A robot's wrist bends between two trunnions, and this is the one through which a drive shaft also enters. Distances count outward from the wrist centre along the bend axis.

- Fixed side: the fork's cheek, from 41 to 48, with a 46 mm bore; it can be tapped round it.
- Turning wrist: a ball bearing of 40 mm bore from 33 to 40, set by a 0.5 mm shim on its outer side, and a seal running on 40 mm from 28.5 to 32.5.
- Inside: the shaft's two bearings, 22 mm outside and 6 wide, from 28.5 and from 47, with a 13 × 19 × 3 seal from 37 to 40.
- Room: a gear's 22 mm hub ends at 27 and its 16 mm nose at 28; a pulley begins at 55.5.

The bearing may see 1 kN. Grease lies on the inner side, and the outer must stay dry.

Outside and inside must share one axis, or the shaft's gear would run out of mesh as the wrist bends. One turned piece does that. C45 steel as delivered, at about 200 HB, is too soft a track for the seal, which needs 45 HRC. So the 40 mm outside must be induction hardened to at least that, and is then ground, as are the bearing seats in the bore.

From the inner end the outside is 40 mm for seal and bearing. At 40.5 it steps to the 46 mm pilot, and this shoulder presses on the shim. In a plain corner grinding would leave a small radius, and the shim, with only 0.015 mm of play on the sleeve, would ride on it. So the 40 mm outside has a groove at the shoulder, 1 mm wide and 0.2 mm deep, and the shim lies flat. Over the groove it can sit 0.2 mm off centre, which doesn't change the gap that it sets. A 66 mm flange, 5 mm thick, lies on the cheek, held by four M4 on a 55 mm circle. It ends at 53, clear of the pulley.

The bore has a bearing seat at each end and a 19 mm land between, which holds the seal. The inner bearing rests on the land. The outer one has 0.1 mm of float, so the two are not forced against each other. Under the wrist's 40 mm bearing the wall is at least 9 mm, so 1 kN hardly strains it.

CAD program (build123d, mm):

```python
"""Wrist sleeve. The near trunnion of axis 5, with the mitre shaft inside it."""

import math
from dataclasses import dataclass
from build123d import *

ARM_LENGTH = 590
FOREARM_LENGTH = 610
LEAD_IN = 0.5
SPOT = 2  # depth of a spot face in a casting
PLAY = 0.04  # off the diameter of a pilot
SLIP = 0.015
END_FLOAT = 0.3  # beside a bearing that only steadies
SEAM = 1  # between castings that turn on each other
ZERO_PIN = 4  # the pin or key that joins the two sides of an axis at its zero
GASKET_GAP = 0.8
METRIC = {2: (0.4, 2.4, 3.8, 1.5), 3: (0.5, 3.4, 5.5, 2.5), 4: (0.7, 4.5, 7, 3), 5: (0.8, 5.5, 8.5, 4), 6: (1, 6.6, 10, 5),
          8: (1.25, 9, 13, 6), 10: (1.5, 11, 16, 8), 12: (1.75, 14, 18, 10)}
MOTOR_Y = 18  # faces of motors 2 and 3
JOINT_Y = 90  # middle of the shoulder and elbow seams
ARM_R2 = 110
ARM_R3 = 97
SEAM_R2, SEAM_R3 = 100, 92
ARM_FAR = 162
ARM_WALL = 8
ARM_DRAINS = (90, 135, 180, 225, 270), (90, 135)  # round each hub, where some pose brings it lowest
CAP_R = 78
CAP_TIP_R = 40
CAP_LENGTH = 135
NOSE_R, NOSE_END = 79, -203
NECK_FACE = 291
FORK_R = 47
FORK_SPAN = 228
FORK_SIDE = 68
FORK_GAP, FORK_WEB = 41, 85
CHEEK = 48
FORK_WALL = 7
BULKHEAD = 12
COVER_SCREW_R, COVER_SCREW_PITCH = 42, 61
WRIST_HALF = 40


def plane(origin, z, x=(1, 0, 0)):
    return Plane(origin=origin, x_dir=x, z_dir=z)


def near(y, x=0, z=0):
    """A plane that faces -y; its sketch coordinates are x and z."""
    return plane((x, y, z), (0, -1, 0))


def far(y, x=0, z=0):
    """A plane that faces +y; its sketch coordinates are x and -z."""
    return plane((x, y, z), (0, 1, 0))


def turned_over(on):
    return plane(on.origin, -on.z_dir, on.x_dir)


def polar(r, angle, centre=(0, 0)):
    return centre[0] + r * math.cos(math.radians(angle)), centre[1] + r * math.sin(math.radians(angle))


def circle_of(d, count, start=0):
    return [polar(d / 2, start + 360 * k / count) for k in range(count)]


def corners_of(w, h, centre=(0, 0)):
    return [(centre[0] + a * w / 2, centre[1] + b * h / 2) for a, b in ((-1, -1), (1, -1), (1, 1), (-1, 1))]


def outline(points, on=Plane.XY):
    """A face through corners (x, y) or (x, y, radius); ("arc", x, y) is a point on an arc between its neighbours."""
    nodes = []
    for k, p in enumerate(points):
        if p[0] == "arc":
            nodes.append((Vector(*p[1:]), True))
        elif len(p) == 3 and p[2]:
            corner = Vector(*p[:2])
            a, b = ((Vector(*q[:2]) - corner).normalized() for q in (points[k - 1], points[(k + 1) % len(points)]))
            half = math.radians(a.get_angle(b)) / 2
            crown = corner + (a + b).normalized() * (p[2] / math.sin(half) - p[2])
            nodes += [(corner + a * (p[2] / math.tan(half)), False), (crown, True), (corner + b * (p[2] / math.tan(half)), False)]
        else:
            nodes.append((Vector(*p[:2]), False))
    edges = []
    for k, (start, on_arc) in enumerate(nodes):
        after, curved = nodes[(k + 1) % len(nodes)]
        if curved:
            edges.append(Edge.make_three_point_arc(start, after, nodes[(k + 2) % len(nodes)][0]))
        elif not on_arc and (after - start).length > 1e-6:
            edges.append(Edge.make_line(start, after))
    face = Face(Wire(edges))
    return on * (face if face.normal_at().Z > 0 else Face(Wire([e.reversed() for e in edges[::-1]])))


def oblong(w, h, r=0, centre=(0, 0), on=Plane.XY):
    return outline([(*p, r) for p in corners_of(w, h, centre)], on)


def spin(profile, on=Plane.XY, mode=Mode.ADD):
    """Revolves corners (r, z) about the plane's normal."""
    revolve(outline(profile, plane(on.origin, -on.y_dir, on.x_dir)), Axis(on.origin, on.z_dir), mode=mode)


@dataclass
class Holes:
    """Like holes that go into the plane "on". A sink (diameter, height) is the counterbore or spot face above it."""
    note: str
    on: Plane
    at: list
    d: float
    depth: float
    kind: str = "drill"  # or "tap", "ream"
    through: bool = False
    sink: tuple = None
    fine: float = None

    @property
    def pitch(self):
        return self.fine or METRIC[self.d][0]

    @property
    def drill(self):
        return round(self.d - self.pitch + 0.01, 1) if self.kind == "tap" else self.d - 0.2 if self.kind == "ream" else self.d

    @property
    def drill_depth(self):
        return self.depth + (0 if self.through or self.kind == "drill" else 3 * self.pitch if self.kind == "tap" else 1)

    def places(self, lift=0):
        return [self.on.location * Pos(*p, lift) for p in self.at]

    def from_behind(self):
        """The same through holes, seen from their other end."""
        return Holes(self.note, turned_over(self.on.offset(-self.depth)), [(x, -y) for x, y in self.at], self.d, self.depth, self.kind, True, fine=self.fine)

    def threads(self):
        return [{"male": False, "d": self.d, "pitch": self.pitch, "from": a.position, "to": b.position}
                for a, b in zip(self.places(), self.places(-self.depth)) if self.kind == "tap"]

    def cutters(self):
        r, core = self.d / 2, self.drill / 2
        top = [(0, self.sink[1]), (self.sink[0] / 2, self.sink[1]), (self.sink[0] / 2, 0), (r, 0)] if self.sink else [(0, 0), (r, 0)]
        point = [(core, -self.depth), (core, -self.drill_depth), (0, -self.drill_depth - 0.6 * core)]
        tool = Solid.revolve(outline(top + [(r, -self.depth)] + ([(0, -self.depth)] if self.through else point), Plane.XZ), 360, Axis.Z)
        return [place * tool for place in self.places()]


@dataclass
class Seat:
    """A stepped bore that goes into the plane "on": steps (diameter, depth), or (diameter, depth, "fit") with a lead-in."""
    note: str
    on: Plane
    steps: list

    def threads(self):
        return []

    def cutters(self):
        profile, mouth = [(0, 0)], 0
        for d, depth, *fit in self.steps:
            profile += [(d / 2 + LEAD_IN, -mouth), (d / 2, -mouth - LEAD_IN)] if fit else [(d / 2, -mouth)]
            profile.append((d / 2, -depth))
            mouth = depth
        return [self.on.location * Solid.revolve(outline(profile + [(0, -mouth)], Plane.XZ), 360, Axis.Z)]


@dataclass
class Slot:
    """A round-ended slot that goes into the plane "on", between two centres on its x."""
    note: str
    on: Plane
    ends: tuple
    width: float
    depth: float

    def places(self, lift=0):
        return [self.on.offset(lift).location]

    def threads(self):
        return []

    def cutters(self):
        a, b = self.ends
        return [Solid.extrude(oblong(abs(b - a) + self.width, self.width, self.width / 2, ((a + b) / 2, 0), self.on), -self.on.z_dir * self.depth)]


def zero_notch(on, r, depth):
    """One half of a mastering keyway, in a rim of radius r on the far side."""
    return Slot("mastering notch", on, (r - 3, r + 3), ZERO_PIN, depth)


def clear(note, on, at, thread, depth, sink=None):
    """Through holes for screws of that thread."""
    return Holes(note, on, at, METRIC[thread][1], depth, through=True, sink=sink)


def machine(*features):
    for feature in features:
        add(feature.cutters(), mode=Mode.SUBTRACT)


def up(z):
    return Plane.XY.offset(z)


@dataclass
class Cycloid:
    """A two-stage cycloidal reducer, 121 to 1, in the frame of its motor."""
    pilot: float
    flange_d: float
    flange_t: float
    circle: float
    screw: int
    body: float
    out_d: float
    out_z: float
    out_circle: float
    out_screw: int
    crank_teeth: int
    face_ring: float  # bore of the O-ring in the carrier's face

    @property
    def case_holes(self):
        return circle_of(self.circle, 12)

    @property
    def out_holes(self):
        return [polar(self.out_circle / 2, group + a) for group in (60, 180, 300) for a in (-26, 0, 26)]

    @property
    def cranks(self):
        return circle_of(PINION_MODULE * (PINION_TEETH + self.crank_teeth), 3)


MAIN_CYCLOID = Cycloid(140, 176, 18, 160, 8, 144, 124, 112, 100, 10, 54, 80)
ELBOW_CYCLOID = Cycloid(118, 146, 14, 133, 6, 120, 105, 106, 84, 8, 45, 66)
CASE_Z = 66
OUT_PILOT = 4
OUT_PLATE = 15
PINION_MODULE = 1
PINION_TEETH = 18
ARM_HUBS = [far(MOTOR_Y), plane((ARM_LENGTH, MOTOR_Y, 0), (0, 1, 0), (-1, 0, 0))]  # the drives of shoulder and elbow, in the arm's frame
ROLL_SEAT_X = -156
NOSE_Z = ROLL_SEAT_X - NOSE_END
HUB_END = 50
CONE_CIRCLE = 78
CONE_END = FOREARM_LENGTH - NECK_FACE + ROLL_SEAT_X
CONE_FLANGE = 11
CONE_SPIGOT = (38, 3)
NECK_CIRCLE = 52
NECK_FLANGE = 14
NECK_SEAT = 65
NECK_DOWEL, NECK_DOWEL_R, NECK_DOWEL_IN = (6, 14), 40, 7  # it clocks the fork


@dataclass
class CupSet:
    """A strain-wave component set: its circular spline stands on z = 0, and its cup hangs toward -z."""
    outside: float
    width: float
    circle: float
    pitch_d: float
    depth: float  # to the output face
    boss: tuple  # diameter, thickness
    boss_screws: tuple  # circle, number, thread
    nose: tuple  # the bearing that stands in the boss's bore: it centres the cup, and carries the input shaft's end
    hub: tuple  # bore, diameter and length of the wave generator, whose hub points into the cup

    @property
    def holes(self):
        return circle_of(self.circle, 12, 15)

    @property
    def out_holes(self):
        circle, count, _ = self.boss_screws
        return circle_of(circle, count, 180 / count)

    @property
    def wave(self):
        """The two ends of the wave generator."""
        return self.width - END_FLOAT - self.hub[2], self.width - END_FLOAT


BEND_SET = CupSet(70, 7.5, 62, 50.8, 21.3, (32, 4.3), (24, 8, 5), (8, 16, 5), (9, 20.9, 12.2))  # size 20; the boss's screws hold 94 N m
BEND_CENTRES = 135
FLANGE_CENTRES = 210
BEND_MOTOR, FLANGE_MOTOR = far(CHEEK, BEND_CENTRES), near(-CHEEK, FLANGE_CENTRES)
BEND_PLATE_SCREWS = corners_of(92, 56, (-2, 0))
FLANGE_PLATE_SCREWS = corners_of(45, 56, (-4.5, 0))
WRIST_BEARING = (40, 52, 7)
WRIST_SHIM = (40, 44, 0.5)
SHOULDER_GROOVE = (1, 0.2)  # width and depth; without it, grinding would leave a radius under the shim
BEND_PILOT = 57
MITRE_BACK = 28
MITRE_BEARING, MITRE_SPACER, MITRE_SEAL = (10, 22, 6), (10, 13, 12.5), (13, 19, 3)
MITRE_SHIM = (10, 16, 0.5)
MITRE_FIRST = MITRE_BACK + MITRE_SHIM[2]  # the bearing behind the gear
MITRE_SPAN = MITRE_FIRST + MITRE_BEARING[2] + MITRE_SPACER[2]  # the second bearing
MITRE_FLOAT = 0.1
SLEEVE_PILOT, SLEEVE_FLANGE, SLEEVE_CIRCLE, SLEEVE_END = 46, 66, 55, 53
ARM_CLIP = 15
ARM_CLIP_X = 126
ARM_CLIP_Y = 133
ARM_EARTH = (ARM_CLIP_X, -18)


def clip_reach(d):
    """From a P-clip's bundle to its screw."""
    return d / 2 + 5.5


BARREL = plane((0, 0, 0), (-1, 0, 0), (0, 1, 0))  # z runs from the wrist centre to the tool


def carrier_screws(drive, unit, grip=OUT_PLATE, sink=None):
    return clear("carrier screws", drive.offset(unit.out_z + grip), unit.out_holes, unit.out_screw, grip, sink)


CAP_SEATS = [hub.offset(ARM_FAR + 1 - MOTOR_Y) for hub in ARM_HUBS]
CAP_SCREWS = [polar(CAP_R - 5, a) for a in (-145, -75, 75, 145)] + [polar(CAP_TIP_R - 5, a, (CAP_LENGTH, 0)) for a in (-55, 55)]


def hub_seat(hub, unit):
    mouth = JOINT_Y + SEAM / 2 - MOTOR_Y
    heads = CASE_Z + unit.flange_t + unit.screw + 2
    return Seat("carrier seat", turned_over(hub.offset(mouth)),
                [(unit.flange_d + 4, heads - mouth), (unit.body + 4, unit.out_z - OUT_PILOT - mouth), (unit.out_d, unit.out_z - mouth, "fit")])


SUMP = (60, 6)  # the grease pocket in the middle of each hub
UPPER_ARM = {"earth": Holes("earth screw", ARM_HUBS[1].offset(ARM_CLIP_Y - MOTOR_Y), [ARM_EARTH], 5, 8, "tap")}
for name, hub, seat, unit in zip(("shoulder", "elbow"), ARM_HUBS, CAP_SEATS, (MAIN_CYCLOID, ELBOW_CYCLOID)):
    UPPER_ARM[f"{name} seat"] = hub_seat(hub, unit)
    UPPER_ARM[f"{name} carrier"] = carrier_screws(hub, unit)
    UPPER_ARM[f"{name} grease"] = Holes("grease outlet", hub.offset(unit.out_z + OUT_PLATE + SPOT), [(0, 0)], 8, OUT_PLATE + SPOT - SUMP[1], "tap", True, fine=1)
    UPPER_ARM[f"{name} cover"] = Holes("cover screws", seat, CAP_SCREWS, 4, ARM_WALL + 1, "tap", True)
    UPPER_ARM[f"{name} clip"] = Holes("cable clip", hub.offset(ARM_CLIP_Y - MOTOR_Y), [(ARM_CLIP_X, clip_reach(ARM_CLIP))], 5, 8, "tap")
for name, seam in (("shoulder", SEAM_R2), ("elbow", SEAM_R3)):
    UPPER_ARM[f"{name} zero"] = Slot("mastering groove", UPPER_ARM[f"{name} seat"].on, (seam - 6, seam + 16), ZERO_PIN, 3)
for name, hub, r, angles in zip(("shoulder", "elbow"), ARM_HUBS, (ARM_R2, ARM_R3), ARM_DRAINS):
    UPPER_ARM[f"{name} drains"] = Holes("drains", hub.offset(ARM_FAR - MOTOR_Y), [polar(r - ARM_WALL - 3.5, a) for a in angles], 6, ARM_WALL + 4, through=True)
CONE_SCREWS = circle_of(CONE_CIRCLE, 8, 22.5)
CONE = {
    "screws": clear("hub screws and their access holes", up(HUB_END + CONE_FLANGE - SPOT), CONE_SCREWS, 5, CONE_FLANGE - SPOT,
                    (10, CONE_END - HUB_END - CONE_FLANGE + SPOT)),
    "fork": Holes("fork screws", up(CONE_END), circle_of(NECK_CIRCLE, 8), 6, NECK_FLANGE, "tap", True),
    "dowel": Holes("dowel", up(CONE_END), [(0, NECK_DOWEL_R)], NECK_DOWEL[0], NECK_DOWEL_IN, "ream"),
    "zero": zero_notch(plane((0, 0, NOSE_Z + SEAM), (0, 0, -1), (-1, 0, 0)), NOSE_R, 6),
}
COVER_SCREWS = [(FORK_SPAN / 2 + k * COVER_SCREW_PITCH, side * (COVER_SCREW_R - 0.5)) for k in range(-2, 3) for side in (-1, 1)]
COVER_SCREWS += [(-COVER_SCREW_R, 0), (FORK_SPAN + COVER_SCREW_R, 0)]
FORK_SIDES = [near(GASKET_GAP - FORK_SIDE), far(FORK_SIDE - GASKET_GAP)]
NECK = plane((NECK_FACE, 0, 0), (1, 0, 0), (0, 1, 0))
WEB = plane((FORK_WEB, 0, 0), (-1, 0, 0), (0, 1, 0))
WEB_HOLE, WEB_SEAT = NECK_SEAT, (73, 6)
FORK = {
    "neck": Seat("pilot bore", NECK, [(CONE_SPIGOT[0], BULKHEAD + SPOT + 1, "fit")]),
    "web": Seat("driver access", WEB.offset(WEB_SEAT[1]), [WEB_SEAT, (WEB_HOLE, WEB_SEAT[1] + FORK_WALL)]),
    "washer seat": Seat("seat of the washers", turned_over(NECK.offset(-BULKHEAD - SPOT)), [(NECK_SEAT, SPOT)]),
    "cone": clear("cone screws", turned_over(NECK.offset(-BULKHEAD)), CONE["fork"].at, 6, BULKHEAD),
    "dowel": Holes("dowel", NECK, [(0, NECK_DOWEL_R)], NECK_DOWEL[0], NECK_DOWEL[1] - NECK_DOWEL_IN + 1, "ream"),
    "zero": Slot("mastering notch", BARREL.offset(FORK_R), (FORK_GAP - 3, FORK_GAP + 5), ZERO_PIN, 5),
    "bend seat": Seat("seat of reducer 5", far(CHEEK), [(BEND_PILOT, CHEEK - FORK_GAP, "fit")]),
    "bend": Holes("reducer screws", far(CHEEK), BEND_SET.holes, 3, CHEEK - FORK_GAP, "tap", True),
    "sleeve seat": Seat("seat of the sleeve", near(-CHEEK), [(SLEEVE_PILOT, CHEEK - FORK_GAP, "fit")]),
    "sleeve": Holes("sleeve screws", near(-CHEEK), circle_of(SLEEVE_CIRCLE, 4, 45), 4, CHEEK - FORK_GAP, "tap", True),
    "bend plate": Holes("motor plate screws", BEND_MOTOR, BEND_PLATE_SCREWS, 4, 9, "tap"),
    "flange plate": Holes("motor plate screws", FLANGE_MOTOR, FLANGE_PLATE_SCREWS, 4, CHEEK - FORK_GAP, "tap", True),
    "near cover": Holes("cover screws", FORK_SIDES[0], COVER_SCREWS, 3, 8, "tap"),
    "far cover": Holes("cover screws", FORK_SIDES[1], COVER_SCREWS, 3, 8, "tap"),
}
BEARING_LAND_D = MITRE_SEAL[1]  # the shoulder of the mitre gears' bearings; in the sleeve it holds the seal
WRIST_SLEEVE = {"screws": clear("flange screws", up(SLEEVE_END), FORK["sleeve"].at, 4, SLEEVE_END - CHEEK)}


def wrist_sleeve_profile():
    r, pilot, shoulder = (WRIST_BEARING[0] - SLIP) / 2, (SLEEVE_PILOT - PLAY) / 2, WRIST_HALF + WRIST_SHIM[2]
    seat, land, low, high = (MITRE_BEARING[1] + SLIP) / 2, BEARING_LAND_D / 2, MITRE_FIRST + MITRE_BEARING[2], MITRE_SPAN - MITRE_FLOAT
    width, depth = SHOULDER_GROOVE
    return [(r - LEAD_IN, MITRE_BACK), (r, MITRE_BACK + LEAD_IN), (r, shoulder - width), (r - depth, shoulder - width), (r - depth, shoulder),
            (pilot - LEAD_IN, shoulder), (pilot, shoulder + LEAD_IN), (pilot, CHEEK),
            (SLEEVE_FLANGE / 2, CHEEK), (SLEEVE_FLANGE / 2, SLEEVE_END), (seat + LEAD_IN, SLEEVE_END), (seat, SLEEVE_END - LEAD_IN), (seat, high), (land, high),
            (land, low + 0.3), (land + 0.3, low), (seat, low), (seat, MITRE_BACK + LEAD_IN), (seat + LEAD_IN, MITRE_BACK)]


profile = wrist_sleeve_profile()
features = WRIST_SLEEVE

with BuildPart() as piece:
    spin(profile)
    machine(*features.values())

result = piece.part
```
